Design the moving body of a slide, 300 a year. It holds the bearings and carries the user's tooling. Datum: midway between two shaft axes at Y ±19.05; X is the travel, Z up.

- Four open ball bushings, 31.75 mm outside and 41.3 mm long, two per axis, openings facing inward. Each has a 2.2 mm locating hole on top, 3.2 mm from its −X end on the +Y axis and from its +X end on the −Y axis. Bore spacing within ±0.01 mm.
- A 10 mm thick web joins the shafts.
- Each bore mouth takes a wiper, 33.4 × 2 mm, and a 0.8 mm thick snap ring.
- Tooling: 1/4-20 threads on a 101.6 mm square, plus two for a striker at X ±31.75, Y 0.
- Load: 8 kN spread evenly, or 3 kN down at Y 50.8.
- Room: end blocks 165.1 mm apart with at least 40 mm of travel needed; frame at Z −28.6; stop nuts at Z 30.
- Mass under 1.2 kg without bearings. Bearings replaceable by hand. Dusty workshops.

The section is constant along X and about a third hollow, which suits an extrusion in 6061-T6, with stock left in the bores and on top for machining. The finished piece holds about 344 cm³, or 0.93 kg.

It is 114.3 mm square on top, enough to put 6.35 mm of metal outside each tooling thread's centre, and leaves 50.8 mm of travel. Below 12.7 mm flanges the body narrows to 88.9 mm, which saves about 0.3 kg. The 3 kN acts only 6.35 mm out from the body, so the flanges are lightly stressed.

Both bores run straight through, and a 17.5 mm slot between them clears the web. The bushings' inner ends need a stop, so holes from below take pressed pins that stand in the bores. From above, four small counterbored screw holes meet the bushings' locating holes; the screw heads seat in the carriage, below two shallow grooves. Each mouth steps out to 33.34 mm for the wiper, with a groove for the snap ring. Bushings, wipers and rings come out with hand tools.

The model, in CadQuery:

```python
"""Carriage."""

import cadquery as cq

INCH = 25.4
MOUTH = 0.3  # on tapped and reamed holes
QUARTER_D, QUARTER_PITCH = INCH / 4, INCH / 20  # 1/4-20 UNC
NO1_D = 0.073 * INCH
SHAFT_SPACING = 1.5 * INCH
CARRIAGE_L = 4.5 * INCH
CARRIAGE_W = 4.5 * INCH
CARRIAGE_H = 2 * INCH
BODY_W = 3.5 * INCH
FLANGE_T = INCH / 2
FLANGE_CHAMFER = 1.6
CORNER_R = 1
GROOVE_W, GROOVE_DEPTH = 24, 1.5
BORE_D = 1.25 * INCH  # H7, housing bore of a 3/4 in ball bushing
SLOT_H = 17.5
TOOL_SPACING = 4 * INCH
STRIKER_SPACING = 2.5 * INCH
STRIKER_MOUTH_D = 7.5
STRIKER_THREAD, STRIKER_DRILLED = 10, 13
DOWEL_D = INCH / 8
DOWEL_PRESS_D = DOWEL_D - 0.03
BUSHING_L = 13 / 8 * INCH
KEEPER_FROM_END = INCH / 8
KEEPER_BORE_D = 3.3
KEEPER_L = INCH / 4
KEEPER_ENTERS = 1.5
KEEPER_Z = BORE_D / 2 - KEEPER_ENTERS + KEEPER_L
WIPER_W = 2
WIPER_SEAT_D = 21 / 16 * INCH
WIPER_GAP = 0.1  # to the bushing
SNAP_GROOVE_D, SNAP_GROOVE_W, SNAP_LAND = 34.6, 0.9, 0.8
WIPER_SUNK = SNAP_LAND + SNAP_GROOVE_W
WIPER_DEPTH = WIPER_SUNK + WIPER_W
BUSHING_X = CARRIAGE_L / 2 - WIPER_DEPTH - WIPER_GAP - BUSHING_L / 2
STOP_PIN_X = BUSHING_X - (BUSHING_L + DOWEL_D) / 2
KEEPER_X = KEEPER_FROM_END - BUSHING_L / 2


def across(spacing):
    """Two places side by side across the guide."""
    return [(0, -spacing / 2), (0, spacing / 2)]


SHAFT_CENTRES = [(-SHAFT_SPACING / 2, 0), (SHAFT_SPACING / 2, 0)]
TOOL_HOLES = [(x * TOOL_SPACING / 2, y * TOOL_SPACING / 2) for x, y in ((-1, -1), (1, -1), (1, 1), (-1, 1))]
STRIKER_HOLES = [(-STRIKER_SPACING / 2, 0), (STRIKER_SPACING / 2, 0)]
STOP_PIN_HOLES = [(x, y) for _, y in across(SHAFT_SPACING) for x in (-STOP_PIN_X, STOP_PIN_X)]
KEEPER_HOLES = [(side * (x + KEEPER_X), side * SHAFT_SPACING / 2) for side in (1, -1) for x in (-BUSHING_X, BUSHING_X)]


def tap_drill(d, pitch):
    return round(d - pitch, 1)


def carriage_section():
    """The carriage's T section about the shaft centres."""
    top = CARRIAGE_H / 2
    outline = [
        (-BODY_W / 2, -top),
        (BODY_W / 2, -top),
        (BODY_W / 2, top - FLANGE_T),
        (CARRIAGE_W / 2, top - FLANGE_T),
        (CARRIAGE_W / 2, top),
        (-CARRIAGE_W / 2, top),
        (-CARRIAGE_W / 2, top - FLANGE_T),
        (-BODY_W / 2, top - FLANGE_T),
        (-BODY_W / 2, -top),
    ]
    return (
        cq.Sketch()
        .polygon(outline)
        .vertices("not >Y")
        .fillet(CORNER_R)
        .reset()
        .vertices(">Y")
        .chamfer(FLANGE_CHAMFER)
        .reset()
        .push([(y, top - GROOVE_DEPTH / 2) for y, _ in SHAFT_CENTRES])
        .trapezoid(GROOVE_W, GROOVE_DEPTH, 45, angle=180, mode="s")
        .reset()
        # Two round seats on the shaft centres, joined by a slot for the web
        .push(SHAFT_CENTRES)
        .circle(BORE_D / 2, mode="s")
        .reset()
        .rect(SHAFT_SPACING, SLOT_H, mode="s")
        .reset()
    )


carriage = (
    cq.Workplane("YZ", origin=(-CARRIAGE_L / 2, 0, 0))
    .placeSketch(carriage_section())
    .extrude(CARRIAGE_L)
)

# From each end: the wipers' seats and the snap rings' grooves
for d, start, end in ((WIPER_SEAT_D, 0, WIPER_DEPTH), (SNAP_GROOVE_D, SNAP_LAND, WIPER_SUNK)):
    for x in (CARRIAGE_L / 2 - end, start - CARRIAGE_L / 2):
        carriage = carriage.cut(
            cq.Workplane("YZ", origin=(x, 0, 0))
            .pushPoints(SHAFT_CENTRES)
            .circle(d / 2)
            .extrude(end - start)
        )
for side in (1, -1):
    for y, _ in SHAFT_CENTRES:
        carriage = carriage.cut(
            cq.Workplane(
                obj=cq.Solid.makeCone(
                    BORE_D / 2 + MOUTH,
                    BORE_D / 2,
                    MOUTH,
                    cq.Vector(side * (CARRIAGE_L / 2 - WIPER_DEPTH), y, 0),
                    cq.Vector(-side, 0, 0),
                )
            )
        )
ends = carriage.faces("<X").vals() + carriage.faces(">X").vals()
carriage = carriage.newObject([edge for end in ends for edge in end.innerWires()[0].Edges()]).chamfer(MOUTH)

carriage = (
    carriage.copyWorkplane(cq.Workplane("XY", origin=(0, 0, CARRIAGE_H / 2)))
    .pushPoints(TOOL_HOLES)  # 1/4-20 UNC on a 4 in square
    .cskHole(QUARTER_D, QUARTER_D + 2 * MOUTH, 90, FLANGE_T)
    .pushPoints(STRIKER_HOLES)
    .cskHole(QUARTER_D, STRIKER_MOUTH_D, 90, STRIKER_THREAD)
    .pushPoints(STRIKER_HOLES)
    .hole(tap_drill(QUARTER_D, QUARTER_PITCH), STRIKER_DRILLED)
    .pushPoints(KEEPER_HOLES)
    .cboreHole(NO1_D, KEEPER_BORE_D, CARRIAGE_H / 2 - KEEPER_Z, CARRIAGE_H / 2)
)
underside = cq.Plane(origin=(0, 0, -CARRIAGE_H / 2), xDir=(1, 0, 0), normal=(0, 0, -1))
carriage = (
    carriage.copyWorkplane(cq.Workplane(underside))
    .pushPoints(STOP_PIN_HOLES)
    .cskHole(DOWEL_PRESS_D, DOWEL_D + 2 * MOUTH, 90, CARRIAGE_H / 2)
)

result = carriage
```
